Two of these go into each robot, 800 a year. They end the elbow's swing just past ±145°.

A steel dog, 12 mm square in plan, travels round the elbow axis at 52 mm radius in a groove 14 mm wide and 11 mm deep. It runs 0.5 mm above the groove's floor. Near each end of the groove is a round notch, 8.1 mm across and as deep as the groove, centred at 53.1 mm radius and 170.1° from the straight-arm position. The part is glued there and reaches back along the groove to meet the dog when the dog's centre is at 146°.

If the motor stalls against it, with 127 N m, it must keep its shape. A full-speed overrun brings 85 J. The arm's casting behind the notch can take 20 kN, and the groove's thin side wall should take none of it. Replacement after such a crash is acceptable. The same part must serve both ends.

What is wanted is a slug that stands a stall and crushes in a crash. Soft aluminium 1050-H14 does both, laser-cut from 8 mm plate and tumbled.

The section is 8 x 8 mm. A stall gives 127 N m/0.0505 m = 2.5 kN, or 39 MPa, which is below yield. A crash should shorten the slug by about 8 mm. That means a mean force of 85 J/8 mm = 10.6 kN, and I expect a peak near 17 kN; this needs a test.

The groove is 6 mm wider than the slug, so the metal can spread without pressing on the thin wall.

One end is a full round of 8 mm, which drops into the notch and passes the force to the solid casting. From its centre the slug reaches back about 16 mm. The striking face leans by 6°, so that it lies parallel to the dog's flank at first touch. 6° further on, when crushing is well under way, the flank stands square to the slug's length. The outline is flat on both sides, so turning the slug over makes it fit the other end.

CAD program (build123d, mm):

```python
"""Elbow stop pad. A slug of soft aluminium. It bears the motor's stall; an overrun at full speed, 85 J, crushes it by 8 mm at up to 17 kN against the solid land between the groove's ends, and it is renewed.
The origin is the centre of its round end, on the groove's floor; the elbow axis lies at x = -50.5, y = -16.5."""

import math
from build123d import *

ON_FLOOR = (Align.CENTER, Align.CENTER, Align.MIN)


def pilot(holes):
    """Diameter and depth of the drill that goes before a tap or reamer."""
    if holes.kind == "tap":
        return round((holes.d - holes.pitch) * 10 + 0.01) / 10, holes.depth + (0 if holes.through else 3 * holes.pitch)
    if holes.kind == "ream":
        return round(holes.d) - 0.2, holes.depth + (0 if holes.through else 1)
    return holes.d, holes.depth


def drill(groups):
    """Cuts groups of holes into the part that is being built."""
    for holes in groups:
        with Locations(*[Plane(place, z_dir=holes.way).location for place in holes.places]):
            for d, depth in {(holes.d, holes.depth), pilot(holes)}:
                Cylinder(d / 2, depth, align=ON_FLOOR, mode=Mode.SUBTRACT)


def outline(points, plane=Plane.XY):
    """A polygon; a third number rounds that corner."""
    with BuildSketch() as sketch:
        corners = [p[:2] for p in points]
        turn = sum(a[0] * b[1] - b[0] * a[1] for a, b in zip(corners, corners[1:] + corners[:1]))
        Polygon(*(corners if turn > 0 else corners[::-1]), align=None)
        for x, y, r in (p for p in points if len(p) > 2 and p[2]):
            fillet(sketch.vertices().sort_by_distance((x, y, 0))[0], r)
    return plane * sketch.sketch


DOG_W = 12
PAD_W, PAD_L, PAD_R, PAD_LEAN = 8, 16.5, 50.5, 6  # the dog meets the pad 1 degree past the range, and stands square to the pad's length PAD_LEAN degrees further on


def pad_outline():
    """Its round end lies in the arm's notch; its face is parallel to the dog's flank at first touch."""
    lean = math.radians(PAD_LEAN)
    face = lambda x: (x, DOG_W / 2 / math.cos(lean) - (PAD_R + x) * math.tan(lean) - PAD_L)
    with BuildSketch() as pad:
        add(outline([face(-PAD_W / 2), face(PAD_W / 2), (PAD_W / 2, 0), (-PAD_W / 2, 0)]))
        Circle(PAD_W / 2)
    return pad.sketch


sketch = pad_outline()
thickness = PAD_W
holes = ()

with BuildPart() as part:
    extrude(sketch, thickness)
    drill(holes)

result = part.part
```
